Ten-pole servo rotor, 6000 rpm at most. Its core is 30.1 mm long and drawn as 86 equal pieces. With varnish between them about 84 fill it, so about 2.52 million are needed a year.

- Shaft: 16.03 mm seat with a keyway 3 mm wide, its floor 6.9 mm from the axis. The core transmits 4.45 N m at peak.
- Magnets: two rows of ten, bonded outside, inner radius 14 mm, each covering 32.5° of its 36° pitch. They must be placed without a separate jig for the angle.
- The second row must stand 3° round from the first, to smooth the torque. Both halves of the core must use the same piece.
- The core carries alternating magnetic flux ripple.

Only one die is wanted for both halves, so the 3° offset has to come from the shape. The locating tab stands 1.5° off a pole. Turning the second pack over puts it 1.5° off the other way, which makes 3°.

The sheet is 0.35 mm M270-35A electrical steel, thin to limit eddy currents; 86 × 0.35 mm gives the 30.1 mm in bare steel. With bonding varnish only about 97% of the height is steel, and 86 sheets would stand 31.0 mm high. So the die stacks each pack to its height of 15.05 mm, not to a count: about 42 sheets a pack. A progressive die punches the bore and blanks the rim, and the sheets are bonded into packs.

Ten ribs, 0.7 mm wide and 0.6 mm high, stand on the 28 mm rim. The magnets leave 3.5° between them, about 0.86 mm at that radius, so each rib fits and sets the angle.

The 16 mm bore presses on the shaft by 0.03 mm. The tab is 2.95 mm wide and 0.9 mm high, clearing the keyway's floor by 0.2 mm. Even without the press fit, peak torque puts only about 7 N on each tab.

CAD program (build123d, mm):

```python
"""Rotor lamination. The die stacks these into bonded packs. The tab runs in the shaft's keyway and stands half the stagger off a pole, so the second pack, turned over, has the whole stagger."""

from build123d import *

SHEET_T = 0.35
POLES, STAGGER, CORE_D, CORE_BORE, RIB_W, RIB_H = 10, 3, 28, 16, 0.7, 0.6
TAB_W = 3
TAB_H = 0.9
TAB_PLAY = 0.05


def rotor_rim():
    with BuildSketch() as rim:
        Circle(CORE_D / 2)
        with PolarLocations(CORE_D / 2, POLES, 90 + 180 / POLES - STAGGER / 2):
            Rectangle(2 * RIB_H, RIB_W)
    return rim.sketch


def rotor_bore():
    with BuildSketch() as bore:
        Circle(CORE_BORE / 2)
        with Locations((0, CORE_BORE / 2)):
            RectangleRounded(TAB_W - TAB_PLAY, 2 * TAB_H, 0.2, mode=Mode.SUBTRACT)
    return bore.sketch


with BuildPart() as sheet:
    extrude(rotor_rim(), SHEET_T)
    extrude(rotor_bore(), SHEET_T, mode=Mode.SUBTRACT)

result = sheet.part
```
